Tooth forces push an actuator's aluminium rack outward against its 45 mm anodised bore, and a small bearing, 6,000 a year, has to take that push. It sits on the rack's back, on a flat 20.3 mm from the bore's axis that is 12 mm long along the bore, between shoulders about 1 mm high, and about 7.4 mm wide between two channels, with a 3 mm hole 3.5 deep in its middle. The push reaches about 1,030 N when the drive stalls at 10 bar; the stroke is 15.7 mm, greased, at -20 to 80 °C.

Only 2.2 mm lies between flat and bore, so this is a thin moulded pad rather than a roller. Acetal runs on the anodised wall without scoring it.

The pad is 11.6 x 7.5 mm, which covers the flat, and a stall presses it at 1,030 ÷ 87 = 12 MPa. Its top is curved to a 44.75 mm cylinder, so it bears over its whole face and keeps 0.125 mm of play.

A peg 3.1 mm thick and 3 mm long presses into the hole and holds the pad without glue or a screw. Its tip is chamfered to start it. The pad has 0.2 mm of room at each end of the flat, so the peg and the friction under the pad take the sliding drag first. The shoulders catch the pad if it shifts, and stop it from turning more than about 5°.

The model, in CadQuery:

```python
"""Piston guide. Z = 0 is the rack's flat, 20.3 mm from the bore's axis; +Z points to the bore's wall, X along the bore."""

import cadquery as cq

DRAFT = 1
RING_PLAY = 0.25
BORE = 45
GUIDE_W = 7.5
GUIDE_L = 12
GUIDE_FLOOR = 20.3
GUIDE_PEG_D, GUIDE_PEG_L, GUIDE_PEG_FIT = 3, 3, 0.1

outline = cq.Sketch().rect(GUIDE_L - 0.4, GUIDE_W).vertices().fillet(1)

bore = (
    cq.Workplane("YZ", origin=(0, 0, -GUIDE_FLOOR))
    .circle((BORE - RING_PLAY) / 2)
    .extrude(GUIDE_L, both=True)
)

peg = (
    cq.Workplane("XY")
    .circle((GUIDE_PEG_D + GUIDE_PEG_FIT) / 2)
    .extrude(-GUIDE_PEG_L)
    .faces("<Z")
    .edges()
    .chamfer(0.4)
)

guide = (
    cq.Workplane("XY")
    .placeSketch(outline)
    .extrude(BORE / 2 - GUIDE_FLOOR, taper=DRAFT)
    .intersect(bore)
    .union(peg)
)

result = guide
```
